This piece is the moving half of a toy rover's nose joint and plugs into the next vehicle.

Datum: the joint's axis, at the piece's mid-plane. The fixed half has a flat face 2.1 mm to the far side. From it a ring of 24 notches projects 3.1 mm toward you; its radius is 3.67 mm at the crests and 3.36 mm at the floors. A 4.9 mm hole runs through the ring to 7.9 mm on the far side, and widens to 5.5 mm over its last 0.8 mm. The rover's body comes within 7.4 mm of the axis.

The next vehicle's face is 7.9 mm from the axis, square to a radius. It has a 4.85 mm hole, 7.0 mm long and open behind, counterbored 6.2 by 0.8 mm. It should not twist loosely.

Hold at least 40 N mm, click by hand for years, and survive 150 N mm. 60,000 a year, in one piece.

One piece must be body, spring and two pins. Two arms, freed by curved slots in a disc of 6.9 mm radius, press their noses into notches on both sides of the ring, 165 degrees apart. They are moulded 0.05 mm too far in, so over a 0.31 mm tooth they lift about 0.35 mm.

Each arm is 6 mm long and tapers from 1.5 to 1.1 mm, which spreads the bending. Its root strain is about 3 × 1.5 × 0.35 / (2 × 6²) = 2.2%. ABS yields near that; acetal recovers. I expect a hold near 100 N mm, to be tested, so a 150 N mm twist slips.

The pivot is a 4.8 mm split pin with a 5.15 mm lip, free in its hole. The coupling pin, also 4.8 mm, has four ridges, 4.92 mm across, against twist. Bored 3.2 mm, it would see 150 / 8.7 = 17 MPa.

It is injection moulded, opening along the axis, with three slides for the pins.

The part in build123d (millimetres):

```python
"""Click disc. It turns freely about y on a split pivot. Two pawls in its windows press on the crown, and spring outward to click over it."""

import math
from build123d import *

PITCH = 8.0
SIDE_PLAY = 0.1
WALL = 1.48
GRIP = 0.02  # the coupling pin's ridges stand half of this proud at the collar; brick moulds hold these faces to 0.01
SPRING_GRIP = 0.05  # how far each pawl is sprung at rest
PIN_D = 4.8
PIN_L = 7.9
PIN_BORE_D = 3.2  # takes the brick system's 3.18 mm bar
COUNTERBORE_H = 0.8
DRAFT = 0.6
EDGE_R = 0.15
LEAD_IN = 0.3
BEAD_RAMPS = (25, 40)  # degrees, on the way in and on the way out
BEAD_LAND = 0.15
BEAD_FADE = 0.1  # how far under its shank a bead runs out beside the slot
END_PLAY = 0.1
CLICKS = 24
CROWN_R = 3.2  # to where the flanks of a notch would meet
CROWN_H = 3.1
NOTCH_FLANK = 58  # degrees from the tangent
CROWN_TIP_R = CROWN_R * math.cos(math.radians(NOTCH_FLANK)) / math.cos(math.radians(NOTCH_FLANK + 180 / CLICKS))
TOOTH_ROUNDS = (0.18, 0.3)  # floor, crest
DISC_R = 6.9
DISC_T = 4.0
HALF_BALL_Y = DISC_T / 2 + END_PLAY
RECESS_Y = HALF_BALL_Y - CROWN_H - END_PLAY
HUB_D = 5.4
HUB_Y = 5.5
HUB_BLEND = 0.55
HUB_DIMPLE = (3.2, 0.3)  # across, deep
HUB_RIB_T = 1.0
HUB_RIB_TOP_Y = 3.3
WINDOW_R = (3.3, 5.65)  # one long pawl fills each window
WINDOW_ANGLES = (-70, 22)
PAWL_R = 3.8
PAWL_T = (1.5, 1.3, 1.1)  # at its root, middle and tip
PAWL_ROOT_ROUNDS = (0.25, 0.15)  # how far the slots inside and outside it are rounded past their ends
PAWL_SLOT_ANGLE = -77  # the slot inside it runs on past its root, as far as the rib
PAWL_TIP_ANGLE = 15
PAWL_SET_BACK = 0.4
PAWL_RUN_OUT_R = 2.0  # from the set-back up to the face
NOSE_ANGLE = 180 / CLICKS
NOSE_R = 0.18
NOSE_FLANKS = (47, 70)  # degrees from the tangent; shallower toward the root, where a tooth draws the pawl in
NOSE_LEAD = (0.7, 0.9)  # the ramp on its far end: deep, long
VENT = (2.0, 0.9)  # long, wide
VENT_R = 5.3
VENT_ANGLE = 38
STAGE_D = 7.6
STAGE_W = 4.6
STAGE_Z = (6.7, 7.9)
WING_D = 8.6
WING_SLOT = (0.7, 4.3)  # wide, height of its end
FLUTE_D = 0.5
FLUTE_Z = 5.6
FLUTE_STEP = 16  # degrees
PIN_COLLAR = (6.0, 0.8)  # across, high
PIN_TOP = STAGE_Z[1] + PIN_L
PIN_LIP_D = 5.05
PIN_LIP_H = 0.85
PIN_SLOT = (0.9, 3.5)  # wide, long
PIN_RIDGE = (0.6, 0.06, 2.6)  # diameter of its round at the collar; proud at its upper end; long
PIVOT_LIP_D = 5.15
PIVOT_SLOT_L = 4.6
SIDES = (-1, 1)
ON_BASE = (Align.CENTER, Align.CENTER, Align.MIN)
FROM_TOP = (Align.CENTER, Align.CENTER, Align.MAX)
ABOVE = (Align.CENTER, Align.MIN)


def span(studs):
    return studs * PITCH - 2 * SIDE_PLAY


SIDE = span(2) / 2


def lean(height, draft=DRAFT):
    return height * math.tan(math.radians(draft))


def polar(radius, angle):
    return radius * math.cos(math.radians(angle)), radius * math.sin(math.radians(angle))


def section_at(y):
    """A sketch plane across y, with x to the right and z up. It extrudes toward -y."""
    return Plane.XZ.offset(-y)


def sector(radii, angles):
    """A piece of a ring."""
    with BuildSketch() as ring:
        with BuildLine():
            arcs = [CenterArc((0, 0), radius, angles[0], angles[1] - angles[0]) for radius in radii]
            for end in (0, 1):
                Line(arcs[0] @ end, arcs[1] @ end)
        make_face()
    return ring.sketch


def split_pin(shank_d, length, lip_d, lip_h, slot):
    """A pin that ends at z = 0, split across x. Each prong has a bead with a ramp on both sides, so that it snaps in and pulls out again."""
    ramp_in, ramp_out = (math.tan(math.radians(angle)) for angle in BEAD_RAMPS)
    shank, proud = shank_d / 2, (lip_d - shank_d) / 2
    bead, shift = shank - BEAD_FADE, proud + BEAD_FADE
    crest = proud / ramp_out - lip_h
    lead = -crest - BEAD_LAND
    with BuildPart() as pin:
        with BuildSketch(Plane.XZ):
            Polygon((0, -length), (shank, -length), (shank, -lead), (shank - lead * ramp_in, 0), (0, 0), align=None)
        revolve(axis=Axis.Z)
        for way in SIDES:
            with BuildSketch(Plane((way * shift, 0, 0), x_dir=(0, 1, 0), z_dir=(1, 0, 0))):
                Polygon((0, crest - shift / ramp_out), (bead - shift, crest - shift / ramp_out), (bead, crest), (bead, -lead),
                        (bead - lead * ramp_in, 0), (0, 0), align=None)
            revolve(axis=Axis((way * shift, 0, 0), (0, 0, 1)))
        with BuildSketch(Plane.XZ):
            SlotOverall(2 * slot[1], slot[0], rotation=90)
        extrude(amount=lip_d, both=True, mode=Mode.SUBTRACT)
    return pin.part


def disc_hub():
    """The hub on the click disc's near face, with a rib above and below it."""
    length, face = HUB_Y - DISC_T / 2, -DISC_T / 2
    foot, dimple, dimple_h = HUB_D / 2 + lean(length), HUB_DIMPLE[0] / 2, HUB_DIMPLE[1]
    with BuildPart() as hub:
        with BuildSketch(Plane.YZ):
            Circle(DISC_R)
            Rectangle(2 * HUB_RIB_TOP_Y, STAGE_Z[0] + EDGE_R, align=ABOVE)
        extrude(amount=HUB_RIB_T, both=True)
        with BuildSketch(section_at(-DISC_T / 2)):
            Rectangle(HUB_RIB_T + 2 * lean(length), 2 * PIN_TOP)
        extrude(amount=length, taper=DRAFT, mode=Mode.INTERSECT)
        Box(HUB_D, 2 * HUB_Y, HUB_D - WALL, mode=Mode.SUBTRACT)
        with BuildSketch() as profile:
            with BuildLine():
                Polyline((foot + HUB_BLEND, face), (0, face), (0, dimple_h - HUB_Y), (dimple, dimple_h - HUB_Y), (dimple + EDGE_R, -HUB_Y),
                         (HUB_D / 2, -HUB_Y), (foot, face - 2 * HUB_BLEND))
                SagittaArc((foot, face - 2 * HUB_BLEND), (foot + HUB_BLEND, face), EDGE_R / 2)
            make_face()
            fillet(profile.vertices().group_by(Axis.Y)[0], EDGE_R)
        revolve(axis=Axis.Y)
    return hub.part


def coupling_pin():
    """The stage on the click disc's rim, its collar, and the ridged pin that enters the next module."""
    floor, top = STAGE_Z
    collar_d, collar_h = PIN_COLLAR
    ridge_d, ridge_out, ridge_l = PIN_RIDGE
    swell = (ridge_d - GRIP) / 2 + ridge_out
    with BuildPart() as pin:
        with BuildSketch(Plane.XZ):
            with Locations((0, floor)):
                Rectangle(STAGE_W, top - floor, align=ABOVE)
        extrude(amount=STAGE_D / 2, both=True, taper=DRAFT)
        Cylinder(STAGE_D / 2, PIN_TOP, align=ON_BASE, mode=Mode.INTERSECT)
        with BuildSketch(Plane.XY.offset(top - EDGE_R)):
            Circle(collar_d / 2)
            Rectangle(STAGE_W + WING_SLOT[0], STAGE_D, mode=Mode.INTERSECT)
        extrude(amount=collar_h + EDGE_R)
        with Locations((0, 0, PIN_TOP)):
            add(split_pin(PIN_D, PIN_L, PIN_LIP_D, PIN_LIP_H, PIN_SLOT))
        with Locations((0, 0, top + collar_h)), PolarLocations((PIN_D - ridge_d) / 2 + GRIP / 2, 4, 45):
            Cone(ridge_d / 2, swell, ridge_l, align=ON_BASE)
            with Locations((0, 0, ridge_l)):
                Cone(swell, ridge_d / 3, LEAD_IN, align=ON_BASE)
        with BuildSketch(Plane.XZ), Locations((0, PIN_TOP)):  # the far slot runs down to the collar, so that the ridges spring
            SlotOverall(2 * (PIN_L - collar_h - END_PLAY), PIN_SLOT[0], rotation=90)
        extrude(amount=-PIN_D, mode=Mode.SUBTRACT)
    return pin.part


def pawl_window():
    """The window on the click disc's +x side, round a tapered pawl that springs from its lower end. The slot inside the pawl ends round."""
    (root, top), tip = WINDOW_ANGLES, PAWL_TIP_ANGLE
    with BuildSketch() as window:
        with BuildLine():
            inner, outer = (CenterArc((0, 0), radius, start, top - start) for radius, start in zip(WINDOW_R, (PAWL_SLOT_ANGLE, root)))
            inside = CenterArc((0, 0), PAWL_R, PAWL_SLOT_ANGLE, tip - PAWL_SLOT_ANGLE)
            outside = ThreePointArc(*[polar(PAWL_R + t, angle) for t, angle in zip(PAWL_T, (root, (root + tip) / 2, tip))])
            Line(inner @ 1, outer @ 1)
            Line(inside @ 1, outside @ 1)
            SagittaArc(inside @ 0, inner @ 0, PAWL_ROOT_ROUNDS[0])
            SagittaArc(outer @ 0, outside @ 0, PAWL_ROOT_ROUNDS[1])
        make_face()
    return window.sketch


def pawl_relief():
    """The room over the +x pawl, which lies below the disc's near face. It runs out in a wide round, so that the pawl's root has no notch."""
    with BuildPart() as relief:
        with BuildSketch(section_at(PAWL_SET_BACK - DISC_T / 2)):
            add(sector(WINDOW_R, (PAWL_SLOT_ANGLE, WINDOW_ANGLES[1])))
        extrude(amount=DISC_T)
        fillet(relief.faces().sort_by(Axis.Y)[-1].edges().sort_by(Axis.Z)[0], PAWL_RUN_OUT_R)
    return relief.part


def pawl_nose():
    """The nose of the +x pawl, moulded a little further in than a notch lets it sit. Its far end is ramped, so that the crown lifts it as the disc goes on"""
    half, crest_r, (deep, long) = 180 / CLICKS, TOOTH_ROUNDS[1], NOSE_LEAD
    crest = Vector(polar(CROWN_TIP_R - crest_r / math.cos(math.radians(NOTCH_FLANK + half)), -half))
    lower, upper = (Vector(polar(1, way * (90 - angle))) for way, angle in zip(SIDES, NOSE_FLANKS))
    on_crest = Axis(crest + Vector(polar(crest_r + NOSE_R, NOSE_FLANKS[0])), lower)
    on_flank = Axis(Vector(CROWN_R, 0) + Vector(polar(NOSE_R, -NOTCH_FLANK)), Vector(polar(1, 90 - NOTCH_FLANK)))
    centre = on_crest.intersect(on_flank) - Vector(SPRING_GRIP, 0)
    ends = [centre - Vector(polar(NOSE_R, -way * angle)) for way, angle in zip(SIDES, NOSE_FLANKS)]
    with BuildSketch() as outline:
        with BuildLine():
            Polyline(ends[0], ends[0] + lower * PAWL_T[2], ends[1] + upper * PAWL_T[2], ends[1])
            RadiusArc(*ends, NOSE_R)
        make_face()
    with BuildPart() as nose:
        with BuildSketch(section_at(DISC_T / 2)):
            add(outline.sketch, rotation=NOSE_ANGLE)
        extrude(amount=DISC_T / 2 - RECESS_Y - LEAD_IN)
        with Locations(Location((0, DISC_T / 2, 0), (90, 0, 0))):
            Cone(PAWL_R + END_PLAY, PAWL_R - deep, long, align=ON_BASE, mode=Mode.SUBTRACT)
    return nose.part


far, top = DISC_T / 2, STAGE_Z[1]
slot_w, slot_z = WING_SLOT
nose, relief = pawl_nose(), pawl_relief()
with BuildPart() as disc:
    with BuildSketch() as profile:
        Circle(DISC_R)
        Rectangle(PIN_TOP, DISC_T, align=(Align.MAX, Align.CENTER), mode=Mode.INTERSECT)
        fillet(profile.vertices().sort_by(Axis.X)[:2], EDGE_R)
    revolve(axis=Axis.Y)
    with BuildSketch(Plane.XY.offset(slot_z)):  # two fluted wings, which end level with the next vehicle's face
        Circle(WING_D / 2)
        Rectangle(2 * WING_D, DISC_T, mode=Mode.INTERSECT)
    extrude(amount=top - slot_z)
    for middle in (0, 180):
        with Locations((0, 0, top)), PolarLocations(WING_D / 2, 3, middle - FLUTE_STEP, 2 * FLUTE_STEP, endpoint=True):
            Cylinder(FLUTE_D / 2, top - FLUTE_Z, align=FROM_TOP, mode=Mode.SUBTRACT)
    with BuildSketch(Plane.XZ):  # slots, vents and windows
        with Locations(((STAGE_W + slot_w) / 2, top)):
            SlotOverall(2 * (top - slot_z), slot_w, rotation=90)
        with PolarLocations(VENT_R, 1, VENT_ANGLE):
            SlotOverall(*VENT, rotation=90)
        add(pawl_window())
        mirror(about=Plane.YZ)
    extrude(amount=DISC_T, both=True, mode=Mode.SUBTRACT)
    add(relief, mode=Mode.SUBTRACT)
    mirror(relief, about=Plane.YZ, mode=Mode.SUBTRACT)
    with BuildSketch(section_at(far)):  # room for the crown
        Circle(PAWL_R)
        Circle(PIN_D / 2, mode=Mode.SUBTRACT)
    extrude(amount=far - RECESS_Y, mode=Mode.SUBTRACT)
    add(nose)
    mirror(nose, about=Plane.YZ)
    add(disc_hub())
    add(coupling_pin())
    with Locations((0, 0, PIN_TOP)):
        Hole(PIN_BORE_D / 2, PIN_TOP - STAGE_Z[0])
    with Locations(Plane((0, SIDE, 0), x_dir=(1, 0, 0), z_dir=(0, 1, 0))):  # the pivot
        add(split_pin(PIN_D, SIDE, PIVOT_LIP_D, COUNTERBORE_H, (PIN_SLOT[0], PIVOT_SLOT_L)))
    with BuildSketch(section_at(SIDE)):
        Circle(PIN_BORE_D / 2)
    extrude(amount=SIDE + HUB_Y - HUB_DIMPLE[1] - WALL, taper=DRAFT, mode=Mode.SUBTRACT)

result = disc.part
```
